At the elbow of a desktop robot, the end of the upper arm must hold an actuator 57 mm across and 53.5 mm long that peaks at 27 N·m and may run at 50 °C. Take the elbow axis as x = 0, the shoulder toward -x and z from the arm's flat back: the output face lies at z = 50, the case's front face 3 mm below it with a 40 mm boss 2 mm high and six M3 threads on 50 mm, and plugs enter the rim of its rear end, below z = 0; the forearm's 38 mm hub turns on the output, and its flat face passes at z = 54 with a 60 mm recess 1.4 mm deep. The 80 × 30 mm arm joins on at x = -92, with a groove 14.4 mm wide and 15.2 mm deep at mid-thickness and seven 3.2 mm holes at x = -99, y = 0, ±11, ±21 and ±31; leads run along the arm, and the yearly need is 100.

The actuator's reaction has to reach the arm through a thin ring of screws, next to a warm case. The part is PLA, printed flat with the drum upward.

The drum is 80 mm across, the same as the arm, and ends at z = 53, 1 mm below the forearm. The case enters a 57.5 mm pocket from the back and is screwed to a 6 mm end wall. Its rear stands 6.5 mm proud, which frees the plugs. The screws' 5 mm holes take steel sleeves 4 mm long: 27 N·m is 180 N each, or 9 MPa on the plastic. The heads stand 1.5 mm out of the drum, inside the forearm's recess.

An air ring of 67 mm with six vents keeps part of the case off the wall and leaves 6.5 mm of plastic outside.

A 14 × 15 mm tongue enters the arm's groove, with holes 0.3 mm nearer the seam to draw it tight. Closed cells lighten the neck, and two tunnels hold cable ties.

The model, in build123d:

```python
"""Upper arm drum. Here x runs from the shoulder axis, so the elbow axis lies at x = 250."""

from collections import namedtuple
from build123d import *

UP = (Align.CENTER, Align.CENTER, Align.MIN)
DOWN = (Align.CENTER, Align.CENTER, Align.MAX)
EDGE = 2  # chamfer on outer edges
LEAD_IN = 0.5
POCKET_PLAY = 0.5  # round an actuator's case
Thread = namedtuple("Thread", "d pitch clear head_d head_h key sink_d washer_d washer_t sleeve_d")
M3 = Thread(3, 0.5, 3.4, 5.5, 3, 2.5, 6, 7, 0.5, 5)
M4 = Thread(4, 0.7, 4.5, 7, 4, 3, 7.6, 8, 0.5, 6)  # small washer, ISO 7092
M5 = Thread(5, 0.8, 5.5, 8.5, 5, 4, 9.5, 10, 1, 7.5)
M3_SMALL = M3._replace(washer_d=6)  # small washer, ISO 7092
WASHER_PLAY = 0.5
Unit = namedtuple("Unit", "d length boss_d face out_d case_pcd case_screw out_pcd out_screw tapped pilot_d pin_d opening")
LARGE = Unit(98, 53, 70, 9, 52, 90, M4, 32, M5, 10, 16, 4, 79)  # DM-J8009P
MEDIUM = Unit(57, 53.5, 40, 3, 35, 50, M3_SMALL, 27, M3, 7, 12, 3, 41)  # DM-J4340P
SMALL = Unit(56, 45, 40, 1, 35, 50, M3, 27, M3, 7, 12, 3, 41)  # DM-J4310
CASE_ANGLES = range(0, 360, 60)
Link = namedtuple("Link", "length seams rows root hub_d hub_h grip drum_d drum_h wall nuts_at_back ties")
UPPER = Link(250, (80, 158), (0, 11, 21, 31), LARGE, 50, 3, 17, 80, 53, 6, True, (112, 182))
FORE = Link(220, (60, 110), (0, 13, 21, 29), MEDIUM, 38, 4, 15, 76, 53.5, 8, False, (85, 150))
MEDIUM_GRIP = 4  # plastic under the screws of a medium actuator
LINK_W, LINK_T = 80, 30
TONGUE_L = 15
TONGUE_T = 14
SPLICE_ROW = 7
SPLICE_HOLE_D = 3.2  # ISO 273 fine
DRAW_BORE = 0.3  # the tongue's holes lie this much nearer the seam, 0.1 more than the screws' play, which draws the seam shut
CELL_W, CELL_H, CELL_PITCH, CELL_CORNER, CELL_WALL = 22, 20, 25, 3, 4  # three cells between ribs lighten each link
DRUM_AIR_D, DRUM_AIR_Z, DRUM_AIR_H = 67, 27, 16  # air gap round the actuator's case
DRUM_VENT, DRUM_VENT_Z = (9, 8), 36
DRUM_VENT_ANGLES = {UPPER: range(30, 141, 22), FORE: range(80, 191, 22)}
TIE_Y = 18  # the leads' line on the links' hidden faces
TIE_POST = 14  # solid through the cells under each tie
EDGE_TIE, BACK_TIE = (238, 19), (184, -23)  # they relieve the plugs on the elbow and the wrist pitch actuator
TIE_LOOP = 10
TIE_W = 2.5
TIE_T = 1
TIE_LIFT = 1


def spot(origin, z_dir=(0, 0, 1), x_dir=(1, 0, 0)):
    return Plane(origin, x_dir, z_dir).location


def ring(pcd, angles, z=0):
    return [Rot(0, 0, a) * Pos(pcd / 2, 0, z) for a in angles]


FLIP = Rot(180, 0, 0)


def drill(places, d, depth):
    with Locations(*places):
        Cylinder(d / 2, depth, align=DOWN, mode=Mode.SUBTRACT)


def lead_in(places, d):
    with Locations(*places):
        Cone(d / 2 - LEAD_IN, d / 2 + LEAD_IN, 2 * LEAD_IN, align=DOWN, mode=Mode.SUBTRACT)


def screw_holes(heads, thread, grip, sink, washers=False, sleeves=False):
    """Holes for screws or their sleeves below the faces that the heads bear on, counterbores above them."""
    drill(heads, thread.sleeve_d if sleeves else thread.clear, grip)
    drill([h * FLIP for h in heads], thread.washer_d + WASHER_PLAY if washers else thread.sink_d, sink)


def case_screws(unit, grip, angles=CASE_ANGLES):
    return ring(unit.case_pcd, angles, grip)


def actuator_seat(at, unit, depth, wall, grip, opening=None, angles=CASE_ANGLES):
    """Pocket for a case, with the opening and the screws in its end wall."""
    drill([at], unit.d + POCKET_PLAY, depth)
    lead_in([at * Pos(0, 0, -depth) * FLIP], unit.d + POCKET_PLAY)
    drill([at * FLIP], opening or unit.opening, wall)
    if not opening:
        lead_in([at * Pos(0, 0, wall)], unit.opening)
    sleeved = unit is not SMALL
    screw_holes([at * s for s in case_screws(unit, grip, angles)], unit.case_screw, grip, wall - grip, sleeved, sleeved)


def air_gap(unit, d, z, height):
    """A ring of air that keeps the warm case off the wall."""
    with BuildPart() as gap:
        with BuildSketch(Plane.XZ) as section:
            with Locations((0, z)):
                Rectangle(d / 2, height, align=Align.MIN)
            chamfer(section.vertices().group_by(Axis.X)[-1], (d - unit.d) / 2)
        revolve(axis=Axis.Z)
    return gap.part


def vent_ring(at, d, angles, size):
    """Slots through a round wall."""
    with BuildSketch(*[Plane(at * p * spot((0, 0, 0), (1, 0, 0), (0, 1, 0))) for p in ring(d, angles)]) as slots:
        RectangleRounded(*size, EDGE)
    extrude(slots.sketch, -d / 4, mode=Mode.SUBTRACT)


def tie_tunnel(at):
    """Tunnel for a cable tie under a face; the leads run along y."""
    with BuildSketch(Plane(at * Pos(0, 0, TIE_LIFT) * Rot(90, 0, 0))) as tunnel:
        Circle(TIE_LOOP / 2 + TIE_T + 0.6)
        Circle(TIE_LOOP / 2, mode=Mode.SUBTRACT)
    extrude(tunnel.sketch, TIE_W / 2 + 0.5, both=True, mode=Mode.SUBTRACT)


def link_seat(link):
    return Pos(link.length, 0, link.drum_h - link.wall)


def link_cheek(link):
    """The face that the splice screws enter and the leads run on."""
    return Pos(0, 0, LINK_T) if link.nuts_at_back else FLIP


def link_ties(link):
    side = 1 if link.nuts_at_back else -1
    relief = spot((EDGE_TIE[0], LINK_W / 2, EDGE_TIE[1]), (0, 1, 0)) if link is UPPER else Pos(*BACK_TIE) * FLIP
    return [*[link_cheek(link) * Pos(x, side * TIE_Y) * Rot(0, 0, -90) for x in link.ties], relief]


def splice_row(link, end):
    """Places on the cheek; x points to the seam."""
    x = (link.seams[0] + SPLICE_ROW, link.seams[1] - SPLICE_ROW)[end]
    return [link_cheek(link) * Pos(x, y) * Rot(0, 0, 180 * (1 - end)) for y in sorted({s * y for y in link.rows for s in (-1, 1)})]


def link_bar(link, start, end):
    with BuildSketch() as outline:
        with Locations((link.length / 2, 0)):
            SlotCenterToCenter(link.length, LINK_W)
    extrude(outline.sketch, LINK_T)
    chamfer(faces().filter_by(Axis.Z).edges(), EDGE)
    with Locations(((start + end) / 2, 0, 0)):
        Box(end - start, 2 * LINK_W, LINK_T, align=UP, mode=Mode.INTERSECT)


def link_cells(link, start, end):
    """The cells between two places along the link; hub and drum keep a closed wall."""
    with BuildPart() as cells:
        with BuildSketch(Plane.YZ.offset(start)) as section:
            with Locations((0, LINK_T / 2)), GridLocations(CELL_PITCH, 0, 3, 1):
                Rectangle(CELL_W, CELL_H)
            chamfer(section.vertices(), CELL_CORNER)
        extrude(amount=end - start)
        Cylinder(link.root.out_pcd / 2 + link.root.out_screw.washer_d / 2 + WASHER_PLAY + CELL_WALL, LINK_T, align=UP, mode=Mode.SUBTRACT)
        with Locations((link.length, 0, 0)):
            Cylinder(MEDIUM.d / 2 + CELL_WALL, LINK_T, align=UP, mode=Mode.SUBTRACT)
        with Locations(*[(t.position.X, t.position.Y, 0) for t in link_ties(link)]):
            Box(TIE_POST, TIE_POST, LINK_T, align=UP, mode=Mode.SUBTRACT)
    add(cells.part, mode=Mode.SUBTRACT)


def link_tongue(link, end):
    with BuildSketch(Plane.XZ) as tongue:
        with Locations((link.seams[end], LINK_T / 2)):
            Rectangle(TONGUE_L, TONGUE_T, align=((Align.MIN, Align.MAX)[end], Align.CENTER))
        chamfer(tongue.vertices().group_by(Axis.X)[end - 1], LEAD_IN)
    extrude(tongue.sketch, LINK_W / 2, both=True)
    drill([p * Pos(DRAW_BORE, 0) for p in splice_row(link, end)], SPLICE_HOLE_D, LINK_T)


link = UPPER

with BuildPart() as drum:
    link_bar(link, link.seams[1], link.length + LINK_W)
    link_tongue(link, 1)
    with Locations((link.length, 0, LINK_T / 2)):
        Cylinder(link.drum_d / 2, link.drum_h - LINK_T / 2, align=UP)
    chamfer(drum.edges().group_by(Axis.Z)[-1], EDGE)
    actuator_seat(link_seat(link), MEDIUM, link.drum_h - link.wall, link.wall, MEDIUM_GRIP)
    add(Pos(link.length, 0) * air_gap(MEDIUM, DRUM_AIR_D, DRUM_AIR_Z, DRUM_AIR_H), mode=Mode.SUBTRACT)
    vent_ring(Pos(link.length, 0, DRUM_VENT_Z), link.drum_d, DRUM_VENT_ANGLES[link], DRUM_VENT)
    for tie in link_ties(link)[1:]:
        tie_tunnel(tie)
    link_cells(link, link.seams[1] + CELL_WALL, link.length)

result = drum.part
```
